Floor of a sheet-metal duct that leads air from four fans to a finned plate. Datum: centre of the plate's top face, x toward the fans; mm.
- Plate ends at x 212.5; M4 threads at x 203.5, y ±65 and ±195. Fins end at x 192.
- A cover encloses the neck up to x 255, inner faces at y ±233.5.
- Side walls, 1.5 thick, are welded on top. Outer faces: y ±260 from x 255.5, then 12.5 further out every 42.5, to ±335. Tabs 15 long reach down through the floor at x 276.75, 404.25 and 531.75.
- Fan plate bears at x 551.5, on M4 clinch nuts at y 0, ±150, ±318 and clinch studs at y ±300, all at z 13.
- Fan frames, 120 square, 38 deep, at y ±75 and ±225, start at z 14.15.
- 1,000 a year.

One laser blank of 1.5 mm 5052 with a single bend does the job, powder coated after welding. The floor starts at x 194.5, 2.5 clear of the fins, and laps the plate by 18 mm with four 4.5 holes. There it is 465 wide, 1 mm inside the cover each side.

Further out its edge follows the walls' outer faces, so the corner seams lie flush for welding. The step corners are rounded like the walls' bends. Notches 15.5 long take the tabs and place the walls without a measurement.

At the mouth the sheet turns up as a flange for the fan plate. It is only 10 high, to pass under the fan frames. Nuts and studs need more height, so ears 24 wide rise to 22 in the 30 mm gaps between frames, 3 clear each side, and outside the end fans. Their 5.4 holes take the clinch shanks.

The model, in FreeCAD:

```python
"""Duct floor."""

import math

import FreeCAD as App
import Part
from FreeCAD import Vector

base_l = 425
outlet_x = -base_l / 2
sheet_t, bend_r = 1.5, 1.5
bend_out = bend_r + sheet_t
seam_gap = 0.5
m4_clear = 4.5
clinch_hole = 5.4
cover_l = 467.5
cover_w = 470
cover_in = cover_w / 2 - sheet_t
step_count, tread, riser, shoulder = 7, 42.5, 12.5, 25
shoulder_x = outlet_x + cover_l + seam_gap
mouth_x = shoulder_x + step_count * tread - sheet_t
mouth_y = cover_w / 2 + shoulder + (step_count - 1) * riser
lip_x, lip_y = base_l / 2 - 18, cover_in - 2 * seam_gap  # the floor lies on the base from here
lap_screw_count, lap_screw_pitch = 4, 130
tab_steps, tab_l, tab_play = (0, 3, 6), 15, 0.25  # tabs place the sides in floor and roof for welding
flange_h, ear_w, ear_h, ear_screw_z, end_screw_y = 10, 24, 22, 13, 318  # seat of the fan plate
fan_count, fan_pitch = 4, 150


def row(count, pitch):
    """Evenly spaced places about zero."""
    return [(i - (count - 1) / 2) * pitch for i in range(count)]


floor_holes = [((lip_x + base_l / 2) / 2, y) for y in row(lap_screw_count, lap_screw_pitch)]
tab_places = [(shoulder_x + (i + 0.5) * tread, cover_w / 2 + shoulder + i * riser) for i in tab_steps]
ear_ys = [-end_screw_y, *row(fan_count - 1, fan_pitch), end_screw_y]
stud_ys = row(2, fan_count * fan_pitch)


def stair(start_x, start_y, end_x):
    """Corners of the duct's outer face on the +y side, from the neck to the mouth."""
    points = [(start_x, start_y)]
    for i in range(step_count):
        x = shoulder_x + i * tread
        points += [(x, points[-1][1]), (x, cover_w / 2 + shoulder + i * riser)]
    return points + [(end_x, mouth_y)]


def mouth_bend():
    """Bend between the flat part and the flange at the mouth."""
    x, z = mouth_x - bend_out, bend_out
    c = math.sqrt(0.5)

    def at(radius, along, down):
        return Vector(x + radius * along, -mouth_y, z - radius * down)

    section = Part.Wire([
        Part.Arc(at(bend_out, 0, 1), at(bend_out, c, c), at(bend_out, 1, 0)).toShape(),
        Part.LineSegment(at(bend_out, 1, 0), at(bend_r, 1, 0)).toShape(),
        Part.Arc(at(bend_r, 1, 0), at(bend_r, c, c), at(bend_r, 0, 1)).toShape(),
        Part.LineSegment(at(bend_r, 0, 1), at(bend_out, 0, 1)).toShape(),
    ])
    return Part.Face(section).extrude(Vector(0, 2 * mouth_y, 0))


def duct_plan(start_x, start_y):
    """Flat part of the duct's floor or roof, flush with the stepped sides."""
    edge = stair(start_x, start_y, mouth_x - bend_out)
    points = [Vector(x, -y, 0) for x, y in edge] + [Vector(x, y, 0) for x, y in reversed(edge)]
    plan = Part.Face(Part.makePolygon(points + points[:1])).extrude(Vector(0, 0, sheet_t))
    for corners, radius in ((edge[1:-1:2], bend_r), (edge[:-1:2], bend_out)):
        upright = [e for e in plan.Edges if abs(e.CenterOfMass.z - sheet_t / 2) < 0.01]
        plan = plan.makeFillet(radius, [
            e for e in upright
            if (round(e.CenterOfMass.x, 2), round(abs(e.CenterOfMass.y), 2)) in corners
        ])
    slot_l = tab_l + 2 * tab_play
    return plan.cut([
        Part.makeBox(slot_l, 2 * sheet_t, sheet_t, Vector(x - slot_l / 2, hand * y - sheet_t, 0))
        for x, y in tab_places for hand in (-1, 1)
    ])


def mouth_flange(root):
    """Flange for the fan plate, from height root up, with its holes for clinch nuts and studs."""
    x = mouth_x - sheet_t
    flange = Part.makeBox(sheet_t, 2 * mouth_y, flange_h - root, Vector(x, -mouth_y, root))
    flange = flange.multiFuse([
        Part.makeBox(sheet_t, ear_w, ear_h - root, Vector(x, y - ear_w / 2, root))
        for y in ear_ys + stud_ys
    ]).removeSplitter()
    across = [e for e in flange.Edges if abs(e.CenterOfMass.x - x - sheet_t / 2) < 0.01]
    flange = flange.makeFillet(3, [
        e for e in across
        if e.CenterOfMass.z > root + 1 and abs(e.CenterOfMass.y) < mouth_y - 1
    ])
    return flange.cut([
        Part.makeCylinder(clinch_hole / 2, sheet_t, Vector(x, y, ear_screw_z), Vector(1, 0, 0))
        for y in ear_ys + stud_ys
    ])


start_x = lip_x
start_y = lip_y
holes = floor_holes
hole_d = m4_clear

panel = duct_plan(start_x, start_y)
panel = panel.cut([Part.makeCylinder(hole_d / 2, sheet_t, Vector(x, y, 0)) for x, y in holes])
panel = panel.multiFuse([mouth_bend(), mouth_flange(bend_out)]).removeSplitter()

result = panel
Part.show(result)
```
